Skull of a small singing automaton bird, to be feathered. Datum: head centre, on the upright neck axis.

- Neck spindle: 6 mm in diameter, ending 6 mm below centre; it turns the head 30° each way.
- A 1.5 mm wire rises 2.3 mm through the spindle and lifts the lower beak's heel.
- Lower beak: turns 20° on a 1 mm pin, 7 mm ahead of centre and 0.5 mm below. Its heel reaches 13 mm behind the pin, 2.8 mm wide and 3.2 mm high; its bill is 5.2 mm wide.
- Upper beak: fixed, with a tenon 3.3 mm wide, 3.1 high and 2 long, its underside 0.3 mm below centre.
- Eyes: two 3.2 mm glass balls.
- Feathers add 0.7 mm. The feathered back of the head turns in a hollow of 12.2 mm radius.
- Light loads, indoors; 100 a year.

This is a small, closed shape with a moving beak inside, and only 100 are needed. Resin printing makes the outside, the cavity and the sockets in one piece without a mould. The skull is then painted in the feathers' colour, with seats and pin holes masked.

Bare, it is about 10.7 mm in radius across, and its back reaches 11.3 mm from centre. With the feathers that makes 12.0 mm, just inside the 12.2 mm hollow. A round cavity of 6.9 mm radius lets the heel swing up through its 20° and leaves about 1.8 mm of wall at the crown and 1.6 mm behind it. The wall is thinnest below, where the floor between cavity and spindle socket is 1.1 mm.

One slot, 3.4 mm wide, takes both the heel and the upper beak's tenon. The mouth below widens to 5.8 mm for the bill. The spindle's socket is 6.1 mm, and a 2.6 mm hole above it passes the lifting wire freely. The pin hole is 1.05 mm, so the pin can be glued. The eyes sit in round sockets 0.06 mm larger than the glass.

The model, in build123d:

```python
"""Red head. The bare skull."""

import math
from build123d import *

HEAD_Z = 40.5
SPINDLE_HUB = 6
SPINDLE_TOP = 34.5
BEAK_PIN = (-7, -0.5)
PIN_D = 1
EYE_D = 3.2
EYE_AT = 0.94
PLUMAGE_T = 0.7
RED = dict(
    at=(0, 0, 280.5), facing=-45, head_r=11.5, head_turn=46, beak=8.5, tiers=13, feathers=20,
    rows=((-2.5, 38.5, -26.5, 30.5, 12.2), (4, 32.5, -28.7, 22.5, 14), (13, 25.5, -26, 12.5, 15.3),
          (21, 18, -19.5, 2.5, 15.8), (28.5, 10.5, -9.5, -7.5, 15.3), (36, 3, 6, -17, 13.8),
          (45, -6, 25, -23, 11.3), (53, -14, 42, -26.5, 8), (60, -23, 53.5, -30, 5.5)),
    shoulder=(-4, 12, 23), wing=(77, 28), wing_slope=52, wing_yaw=4,
    tail_pin=(49, -18.5), knob_z=-13.5, tail_slope=47, tail_root=13,
    quills=((66, 0, 3), (65, 2.5, 0.5), (62, 4.5, -3)), quill=(3.6, 1.3))
YELLOW = dict(
    at=(9, 55, 175), facing=0, head_r=10.3, head_turn=0, beak=5.5, tiers=10, feathers=18,
    rows=((-3.4, 37.5, -24.8, 31.5, 11.2), (2.5, 33, -26.5, 24, 13.2), (8, 28, -24.5, 14, 14.3),
          (13, 23.3, -18.5, 4.5, 14.3), (18, 19, -6, -4.5, 13.2), (23, 14.3, 8, -5, 10.5),
          (28, 9, 19, -3.5, 7.5), (32, 4, 26, -3, 5.2)),
    shoulder=(-12, 11, 21), wing=(51, 20), wing_slope=23, wing_yaw=5,
    tail_pin=(23, 5.5), knob_z=5.5, tail_slope=44, tail_root=10,
    quills=((39, 0, 7.5), (40, 3, 2.5), (39, 2, -3.5), (34, 4, -9)), quill=(2.6, 2.2))
BIRDS = {"Red": RED, "Yellow": YELLOW}
CUT = Mode.SUBTRACT


def section(outline, bore=()):
    """Half the section of a turned piece, from points (diameter, z) or (diameter, z, radius of the arc to it)."""
    inside = [(d, z) for d, z in reversed(bore)] or [(0, outline[-1][1]), (0, outline[0][1])]
    points = [*outline, *inside]
    with BuildSketch(Plane.XZ) as half:
        with BuildLine():
            for a, b in zip(points, points[1:] + points[:1]):
                start, end = (a[0] / 2, a[1]), (b[0] / 2, b[1])
                if math.dist(start, end) > 1e-6:
                    RadiusArc(start, end, b[2]) if len(b) > 2 else Line(start, end)
        make_face()
    return half.sketch


def turned(outline, bore=0):
    with BuildPart() as part:
        revolve(section(outline, [(bore, outline[0][1]), (bore, outline[-1][1])] if bore else ()), Axis.Z)
    return part.part


def hole(at, along, d, depth, point=False):
    """The room that a drill leaves, from its mouth inward; point: with the cone of a twist drill."""
    return Plane(at, z_dir=along) * turned([(d, 0), (d, depth), *([(0, depth + 0.3 * d)] if point else [])])


DOWN = (0, 0, -1)


def between(rows, t):
    """The row at t, from 0 to 1, on a smooth curve through the rows."""
    t = min(max(t, 0), 1) * (len(rows) - 1)
    k = min(int(t), len(rows) - 2)
    b, c, t = rows[k], rows[k + 1], t - k
    a = rows[k - 1] if k else [2 * p - q for p, q in zip(b, c)]
    d = rows[k + 2] if k + 2 < len(rows) else [2 * q - p for p, q in zip(b, c)]
    return [q + t * (r - p + t * (2 * p - 5 * q + 4 * r - s + t * (3 * (q - r) + s - p))) / 2 for p, q, r, s in zip(a, b, c, d)]


def girth(rows, t, count, rise=0.0, zigzag=0.0):
    """Points round the body at t, standing rise off it; every other one lies zigzag further along."""
    points = []
    for k in range(count):
        angle = 2 * math.pi * (k + 0.5) / count
        x0, z0, x1, z1, width = between(rows, t + (zigzag if k % 2 else -zigzag))
        f = 0.5 + math.cos(angle) * (0.5 + rise / math.hypot(x0 - x1, z0 - z1))
        points.append((x1 + (x0 - x1) * f, (width + rise) * math.sin(angle), z1 + (z0 - z1) * f))
    return points


def smooth(rows, rise=0.0, end=1.0):
    return Solid.make_loft([Wire([Edge.make_spline(girth(rows, end * k / 8, 12, rise), periodic=True, parameters=list(range(13)))]) for k in range(9)])


def eye_way(side):
    return Vector(-0.42, side * 0.86, 0.3).normalized()


def head_rows(bird):
    r = bird["head_r"]
    return [(f * r, g * r, f * r, -g * r, g * r) for f, g in ((-1.18, 0.32), (-0.92, 0.55), (-0.58, 0.82), (-0.15, 0.99), (0.3, 0.955), (0.7, 0.72), (0.97, 0.22))]


def head_openings(bird):
    """Through skull and plumage alike: the slot for the beaks, the mouth, and the sockets of spindle and eyes."""
    r, z = bird["head_r"], BEAK_PIN[1]
    eye_socket = turned([(0, -EYE_D / 2 - 0.03), (EYE_D + 0.06, 0, -EYE_D / 2 - 0.03), (EYE_D + 0.06, 4)])
    return [Pos(-2 * r, -1.7, z - 2.7) * Solid.make_box(2 * r, 3.4, 6.05), Pos(-2 * r - 9, -2.9, z - 5.5) * Solid.make_box(2 * r, 5.8, 5.7),
            hole((0, 0, SPINDLE_TOP - HEAD_Z), DOWN, SPINDLE_HUB + 0.1, r),
            *[Plane(eye_way(side) * EYE_AT * r, z_dir=eye_way(side)) * eye_socket for side in (-1, 1)]]


name = "Red"

bird = BIRDS[name]
r, (x, z) = bird["head_r"], BEAK_PIN
with BuildPart() as head:
    add(smooth(head_rows(bird), -PLUMAGE_T))
    add([Pos(1.5, 0, 2) * Rot(90, 0, 0) * Solid.make_sphere(0.6 * r), Pos(x - 1.5, -1.7, z) * Solid.make_box(8, 3.4, 4.6),  # room for the lower beak's heel
         hole((0, 0, 0), DOWN, 2.6, r), hole((x, -r, z), (0, 1, 0), PIN_D + 0.05, 2 * r), *head_openings(bird)], mode=CUT)

result = head.part
```
